- Holds the cable gland at the end of an actuator's electronics housing. A pull on the cable must end in the housing's wall and not reach the terminals; no force is set.
- Datum: the housing's outer end face, and the sill and middle of the gap in it.
- Gap: 25.16 mm wide at its narrowest. It runs 18.1 mm into the lid's top, up to an upright on the lid. The end wall's inner face lies 2.4 to 2.9 mm in.
- Housing: lower shell with the sill, and a lid lowered on afterwards. The lid's top is 30 mm above the sill, its ceiling 27.6 mm, with a rounded inside corner. One side wall stands 12.6 to 13.1 mm from the gap's middle; the other side is free for 3 mm.
- A bulkhead stands 19 mm in. The space before it is drained and may get wet.
- Gland: M16 × 1.5, axis 22 mm above the sill, 8 mm of thread, 25 mm long outside. Its nose may lie at most 60 mm from the end face.
- Make 3,000 a year.

The gland's thread and the cable's pull decide this part. I mould it in glass-filled nylon, which is stiff and holds a moulded thread well. An unscrewing core forms the M16 × 1.5.

It is a cup, 25 mm wide and 38.5 mm high, open toward the bulkhead. It stands 9 mm out of the end face and reaches 18 mm in. The gland's nose then ends 34 mm out, well inside the 60 mm allowed. The front is 2 mm thick, but round the gland it grows to 7 mm, which gives the thread more than four turns.

A rib 1.9 mm thick runs behind the end wall. It reaches 3 mm below the sill and about 2 mm past the free side, so a pull presses it against the wall. The other side has no room for it. The lid then traps the hood from above, and no screw is needed. A 1 mm chamfer on the rib's top clears the lid's rounded corner.

The mould parts at the back of the rib, and the outside tapers 0.6° both ways from there. The back needs no seal, as the space behind it is drained and the lid's upright covers it above the lid.

The part in OpenSCAD (millimetres):

```openscad
// Cable hood. The origin lies in the housing's end face, on the sill, at the gap's middle;
// x points up, y to the free side and z into the housing.
// LID_TOP, HOOD_Z, GLAND_Z and the hood's top are heights from a level 43 below the sill.

$fn = 96;
eps = 0.01;

SHELL = 2.4;
LID_TOP = 73;
HOOD_Z = 43;
HOOD_IN = 18;
HOOD_WALL = 2;
CABLE_HOOD = [16.5, 25, 9, 81.5];  // y, width, out, top
GLAND_Z = 65;
GLAND_THREAD = 16;
GLAND_SEAT = 7;
HOOD_RIB = [SHELL + 0.7, SHELL + 2.6];

side = sign(CABLE_HOOD[0]);
width = CABLE_HOOD[1];
out = CABLE_HOOD[2];
top = CABLE_HOOD[3];
front = HOOD_RIB[0];
back = HOOD_RIB[1];
crest = LID_TOP - SHELL - HOOD_Z - 0.1;

// A drafted pin about z, d across at its tip.
module post(d, root, tip, draft = 1) {
    translate([0, 0, root])
        cylinder(h = tip - root, r1 = d / 2 + (tip - root) * tan(draft), r2 = d / 2);
}

// The profile (radius, z) of a drafted corner, with its far edge rounded.
function corner(radius, root, tip, edge, draft, steps = 16) =
    let (
        h = abs(tip - root),
        dir = sign(tip - root),
        r = radius - (h - edge) * tan(draft) - edge / cos(draft)
    )
    concat(
        [[0, root], [radius, root]],
        edge > 0
            ? [for (i = [0 : steps])
                let (a = draft + (90 - draft) * i / steps)
                [r + edge * cos(a), root + dir * (h - edge + edge * sin(a))]]
            : [[r, tip]],
        [[0, tip]]
    );

// A slab from x0 to x1 and y to either side, drawn from height root to height tip,
// narrowing, with the far edge rounded.
module drafted(x0, x1, y, radius, root, tip, edge = 0, draft = 0.6) {
    hull()
        for (x = [x0 + radius, x1 - radius], side_y = [radius - y, y - radius])
            translate([x, side_y, 0])
                rotate_extrude()
                    polygon(corner(radius, root, tip, edge, draft));
}

module hood_body() {
    hull() {
        drafted(0, top - HOOD_Z, width / 2, 1.2, back, -out, edge = 0.8);
        drafted(0, top - HOOD_Z, width / 2, 1.2, back, HOOD_IN);
    }
}

module hood_rib() {
    // the rib's chamfer clears the lid's rounded corner
    translate([0, side * 2.2, 0])
        rotate([90, 0, 0])
            linear_extrude(height = width - 0.5, center = true)
                polygon([[-3, front], [crest - 1, front], [crest, front + 1], [crest, back], [-3, back]]);
}

module hood_room() {
    drafted(HOOD_WALL - 0.3, top - HOOD_Z - HOOD_WALL + 0.3, width / 2 - HOOD_WALL + 0.3,
            HOOD_WALL / 2 + 0.3, HOOD_IN + eps, HOOD_WALL - out, edge = HOOD_WALL / 2);
}

difference() {
    union() {
        difference() {
            union() {
                hood_body();
                hood_rib();
            }
            hood_room();
        }
        translate([GLAND_Z - HOOD_Z, 0, 0])
            post(GLAND_THREAD + 7, 1 - out, GLAND_SEAT - out);
    }
    translate([GLAND_Z - HOOD_Z, 0, -out - eps])
        cylinder(h = GLAND_SEAT + 2 * eps, d = GLAND_THREAD);  // M16x1.5
}
```
